Fingers set a centrifuge's run time with this piece, turning a potentiometer through 300 degrees against up to 20 N mm. Measured outward from the panel's face, the 6 mm shaft ends at 17.3 mm and is splined over its last 7 mm; round it stand a 7 mm threaded bush up to 4.3 mm and a nut, 10 mm across flats and 2.5 mm high, which should be hidden. The panel's scale begins at 10.5 mm radius and must stay readable, the piece must not rub on the panel, and it is pushed on by hand as one of the last steps of assembly. The yearly quantity is 3,000, for indoor benches wiped with ethanol.

A 15 mm skirt hides the nut, which is 11.5 mm across its corners, and leaves the scale in view. Above it the grip is 13 mm wide, narrowing to 11.6 mm, with 24 flutes. At 6.5 mm radius the stiffest potentiometer needs only 20 / 6.5 = 3 N at the fingers. A slot in the end face is the pointer.

The piece is moulded in ABS. The flutes widen toward the outer end, so they draw straight out of the cavity. The cored bore tapers for the same reason and could not fit the shaft evenly, so it is sized in a jig to 6.05 mm, which slides on the shaft with 0.05 mm of play. The sized length ends in a small step that lands on the shaft's end and keeps the skirt 0.5 mm off the panel.

A bore of 5.92 mm would grip by itself, but couldn't be pushed on by hand. The fit would stretch it by 0.08 / 6 = 1.3%, and ABS of 2,200 MPa with some 3 mm of wall would then press on the shaft with about 15 MPa. On the 4.8 mm of plain shaft alone, at a friction of 0.2, that takes 15 x π x 6 x 4.8 x 0.2 = 270 N, and ABS kept so stretched can crack where ethanol creeps in. So the knob slides on, and a little epoxy fixes it to the splines. The epoxy is put in the deep end of the bore, where the shaft pushes any excess into the blind end. Put on the shaft, it would be wiped toward the threaded bush, which ends 1.2 mm short of the bore, and could lock the shaft. At only 1 MPa over the 7 mm of splines the epoxy holds π x 6 x 7 x 3 = 400 N mm, against the 20 N mm needed.

CAD program (build123d, mm):

```python
"""Timer knob. z = 0 is the skirt's rim, 0.5 mm out from the panel's face; z points away from the panel."""

from build123d import *

KNOB_D = 13
KNOB_L = 20
FLUTES = 24
KNOB_BORE, KNOB_SEAT, KNOB_SEAT_L = 6.05, 5, 11.8  # slides on a splined 6 mm shaft; epoxy in its deep end fixes it
UP = (Align.CENTER, Align.CENTER, Align.MIN)


def corner(shape, x, y):
    """The vertex of a sketch that lies nearest to x, y."""
    return shape.vertices().sort_by_distance((x, y, 0))[0]


reamed = True

skirt_d, skirt_h, narrow = 15, 3.8, 0.7  # the skirt covers the nut
with BuildPart() as flute:
    for r, z, size in ((KNOB_D / 2, skirt_h, 0.45), (KNOB_D / 2 - narrow, KNOB_L, 0.6)):
        with BuildSketch(Plane((r + 0.2, 0, z))):
            Circle(size)
    loft()
with BuildPart() as knob:
    with BuildSketch(Plane.XZ) as section:
        Polygon((6.1, 0), (skirt_d / 2, 0), (skirt_d / 2 - 0.2, skirt_h), (KNOB_D / 2, skirt_h), (KNOB_D / 2 - narrow, KNOB_L), (0, KNOB_L),
                (0, KNOB_L - 2), (2.65, KNOB_L - 2), (2.8, KNOB_SEAT), (3.7, KNOB_SEAT), (3.8, 2.3), (6, 2.3), align=None)
        fillet(corner(section, KNOB_D / 2, KNOB_L), 2)
    revolve(axis=Axis.Z)
    with PolarLocations(0, FLUTES, 180 / FLUTES):
        add(flute.part, mode=Mode.SUBTRACT)
    if reamed:
        with Locations((0, 0, KNOB_SEAT)):
            Cylinder(KNOB_BORE / 2, KNOB_SEAT_L, align=UP, mode=Mode.SUBTRACT)
    with Locations((0, 2.4, KNOB_L)):  # pointer
        Box(0.8, 3.2, 0.8, mode=Mode.SUBTRACT)

result = knob.part
```
